- Closes the rear bay of a load carrier's hull and is part of its cargo floor.
- Datum: the cover's front edge, y = 0, and the vehicle's centreline, x = 0.
- Deck opening: 570 mm wide, from y = 29 to 373 mm.
- Room: bed sills at x = ±320 mm; the next cover ends at y = -4 mm; the rear gate stands at y = 416 mm.
- M6 nuts on 2 mm spacer heads: four on each side at x = ±303 mm, from y = 14 to 391 mm; four more between them at each end, 121 mm apart.
- Two 40 x 20 mm tubes, 560 mm long, are bonded across beneath it at y = 133 and 268 mm.
- Load: a 100 kg drum standing over one tube.
- Foam seal beneath, rain above; fitters lift it off for service.
- 300 a year, one per vehicle.

Fitters lift this floor off, so it is aluminium: 5052-H32 sheet, which stands wet use and can be laser-cut to shape without tooling.

The plate measures 634 x 405 mm and leaves 3 mm to each sill. Its 16 holes are 6.6 mm wide and 14 mm from the edge. At 121 to 126 mm apart, they keep the foam pressed between screws.

The tubes end just short of the deck, so the sheet itself has to carry their load to the spacer heads. The drum puts 490 N on each tube end, 23 mm from the screw line, which is 11 Nm. Spread over 80 mm of sheet, twice the tube's width, 3 mm gives 11,300 / (80 x 3² / 6) = 94 MPa, about half of yield.

The corners are rounded to 10 mm. Left sharp, the laser-cut edges could cut the fitters' hands, so they have a 0.3 mm chamfer all round, above and below, and so have the holes.

The model, in FreeCAD:

```python
"""Rear cover. y is the vehicle's own: the cover's front edge, the brief's y = 0, lies at y = 387 here. z = 0 is the underside."""

import FreeCAD as App
import Part
from FreeCAD import Vector

COVER_X, COVER_T, COVERS, COVER_EDGE, COVER_PITCH = 317, 3, [(-568, 383), (387, 792)], 14, 120
CLEAR = {3: 3.4, 4: 4.5, 5: 5.5, 6: 6.6, 8: 9, 10: 11}
EDGE_BREAK = 0.3  # the chamfer on the laser-cut edges, for the fitters' hands


def cover_holes(y0, y1):
    """The screws round a deck cover."""
    x, a, b = COVER_X - COVER_EDGE, y0 + COVER_EDGE, y1 - COVER_EDGE
    rows, columns = round((b - a) / COVER_PITCH), round(2 * x / COVER_PITCH)
    return [(s * x, a + (b - a) * k / rows) for s in (-1, 1) for k in range(rows + 1)] + [(x * (2 * k / columns - 1), y) for k in range(1, columns) for y in (a, b)]


def deck_cover(y0, y1):
    cover = Part.makeBox(2 * COVER_X, y1 - y0, COVER_T, Vector(-COVER_X, y0, 0))
    # the upright edges have their centres at mid-thickness
    corners = [e for e in cover.Edges if abs(e.CenterOfMass.z - COVER_T / 2) < 0.01]
    cover = cover.makeFillet(10, corners)
    cover = cover.cut([Part.makeCylinder(CLEAR[6] / 2, COVER_T + 2, Vector(x, y, -1)) for x, y in cover_holes(y0, y1)])
    rims = [e for e in cover.Edges if abs(e.CenterOfMass.z - COVER_T / 2) > 0.01]
    return cover.makeChamfer(EDGE_BREAK, rims)


def make_rear_cover():
    return deck_cover(*COVERS[1])


result = make_rear_cover()
Part.show(result)
```
